The driven end of a robot vacuum's brush roller needs a cap that joins three things on one axis. Distances run from the end face of the drive gear, toward the roller.

- The gear has a square socket, 4.7 mm at its mouth and 6.7 mm deep.
- The brush barrel starts at 3.4 mm. It is 16 mm outside, with a hexagon bore 11 mm across flats.
- A 3 mm ground steel shaft runs through the roller and ends at 2.5 mm. The cap must hold it on centre.

The housing's wall is at 0.4 mm. The worst torque is 0.2 N m at 900 rpm. To take the roller out, the owner shifts it 4.8 mm away from the gear and lifts it. Hair winds onto the barrel. Yearly need: 50,000.

The 4.8 mm shift limits how far the cap may reach into the gear. A square peg, 4.4 mm wide and 5.6 mm long, starts 1.4 mm from the gear's face and engages by 4.2 mm, so it clears the housing's wall with 0.2 mm to spare. Its clearance in the socket lets it slip in by hand.

At 0.2 N m the peg's shear stress is 200 / (0.208 x 4.4³) = 11 MPa, which moulded acetal carries.

On the other side a hollow hexagon, 6 mm long and 0.08 mm over the barrel's bore, presses in and takes the torque on its flats. Inside it a small boss grips the shaft in a 2.95 mm bore.

Between them sits a 24 mm flange, 2 mm thick. It stands 4 mm above the barrel, so wound hair meets a rim before it reaches the drive.

CAD program (build123d, mm):

```python
"""Front drive cap. z = 0 is the flange's face toward the gear, 1.4 mm from the gear's end face; +z points into the roller."""

import math
from build123d import *

THIN = 2
DRAFT = 0.6
FLANGE_D = 24
BARREL_BORE = 11  # across the flats of a hexagon
PEG = 4.4


def polar(r, degrees, about=(0, 0)):
    return (about[0] + r * math.cos(math.radians(degrees)), about[1] + r * math.sin(math.radians(degrees)))


def outline(*corners):
    """A polygon of (x, y) or (x, y, radius) corners."""
    points, ends = [Vector(c[0], c[1]) for c in corners], []
    for k, corner in enumerate(corners):
        p = points[k]
        a, b = (points[k - 1] - p).normalized(), (points[(k + 1) % len(points)] - p).normalized()
        r, half = corner[2] if len(corner) > 2 else 0, math.radians(a.get_angle(b)) / 2
        ends.append((p + a * (r / math.tan(half)), p + (a + b).normalized() * (r / math.sin(half) - r), p + b * (r / math.tan(half))) if r else (p, None, p))
    edges = []
    for k, (start, middle, end) in enumerate(ends):
        if middle is not None:
            edges.append(Edge.make_three_point_arc(start, middle, end))
        if (ends[(k + 1) % len(ends)][0] - end).length > 1e-6:
            edges.append(Edge.make_line(end, ends[(k + 1) % len(ends)][0]))
    return upright(Face(Wire(edges)))


def upright(face):
    return face if face.normal_at().Z > 0 else -face


def disc(d, at=(0, 0)):
    return Pos(at[0], at[1]) * Face(Wire.make_circle(d / 2))


def regular(sides, across_flats):
    return outline(*[polar(across_flats / 2 / math.cos(math.pi / sides), (k + 0.5) * 360 / sides) for k in range(sides)])


def prism(sketch, z0, z1, draft=DRAFT, on=Plane.XY):
    """The sketch at z0, extruded to z1 and narrowing that way by the draft."""
    solid = Solid.extrude(Pos(0, 0, z0) * sketch, (0, 0, z1 - z0))
    if draft:
        solid = solid.draft([f for f in solid.faces() if abs(f.normal_at().Z) < 0.01], Plane((0, 0, z0), z_dir=(0, 0, z1 - z0)), draft)
    return on.location * solid


def pad(sketches, z0, z1, draft=DRAFT, on=Plane.XY, mode=Mode.ADD):
    add([prism(s, z0, z1, draft, on) for s in (sketches if isinstance(sketches, list) else [sketches])], mode=mode)


def pocket(sketches, z0, z1, draft=DRAFT, on=Plane.XY):
    pad(sketches, z0, z1, draft, on, Mode.SUBTRACT)


def slab(sketches, z0, z1, on=Plane.XY):
    pad(sketches, z0, z1, 0, on)


def cut(sketches, z0, z1, on=Plane.XY):
    pad(sketches, z0, z1, 0, on, Mode.SUBTRACT)


PEG_L = 5.6
PLUG_L = 6


def front_cap():
    slab(disc(FLANGE_D), 0, THIN)
    slab(regular(6, BARREL_BORE + 0.08), THIN, THIN + PLUG_L)
    pocket(disc(BARREL_BORE - 2.6), THIN + PLUG_L, THIN)


def drive_peg():
    pad(regular(4, PEG), 0, -PEG_L)


with BuildPart() as p:
    front_cap()
    drive_peg()
    pad(disc(5.6), THIN - 1, THIN + 4)
    cut(disc(2.95), 1, THIN + 5)

result = p.part
```
